Behind a mulcher's hood a 30 mm cross tube with a 2.5 mm wall carries the spindle that sets the cutting height, and the tube needs support at its middle. Take the hood's outer fold line as datum. From it the sheet, 3 mm thick, falls to the rear at 56 degrees and rises forward at 29 degrees. The tube's axis is 28 mm behind the fold and 64 mm above it, and the tube spans 726 mm between its ends. The spindle pulls downward with up to 1.1 kN, along a line that passes 44 mm behind the tube's axis. It hangs between two cheeks on the tube whose inner faces are 49 mm apart. Each of the 200 machines a year has one such support.

Without support, 1.1 kN at the middle would bend the tube by up to 2 mm, and the cut height would spring with it. A short block that leans down and forward to the hood's fold, its foot 16 to 50 mm ahead of the tube's axis, removes that span.

I cut it by laser from 20 mm S235 plate. The thickness fits between the cheeks with 14.5 mm free on each side, which leaves room to weld. The foot is notched to sit over the fold, where the hood's sheet is stiffest, and bears on both slopes. The top is flat, 28 mm wide, and meets the underside of the tube, with a weld along each side.

The spindle's offset adds 1,100 × 44 = 48 Nm. If the block took all of it at its 28 × 20 mm top, the stress would be 48,000 / 2,613 = 18 MPa.

The part in CadQuery (millimetres):

```python
"""Hoop stay, drawn in the side view: x forward, y up, thickness along z. The hood's outer fold line is at (1086, 303), not at the origin."""

import cadquery as cq

SHELL = ((1052, 180), (1052, 252), (1086, 303), (1186, 359), (1320, 358), (1445, 279), (1598, 267))
HOOP_D = 30
REAR_HOOP = ((988, 212), (1058, 367))
HOOP_STAY_T = 20


def between(a, b, x):
    """Height at x of the line through a and b."""
    return a[1] + (b[1] - a[1]) * (x - a[0]) / (b[0] - a[0])


x, z = REAR_HOOP[1][0], REAR_HOOP[1][1] - HOOP_D / 2
stay = (
    cq.Workplane("XY")
    .polyline([(x - 12, z), (1074, between(*SHELL[1:3], 1074)), SHELL[2], (1108, between(*SHELL[2:4], 1108)), (x + 16, z)])
    .close()
    .extrude(HOOP_STAY_T)
)

result = stay
```
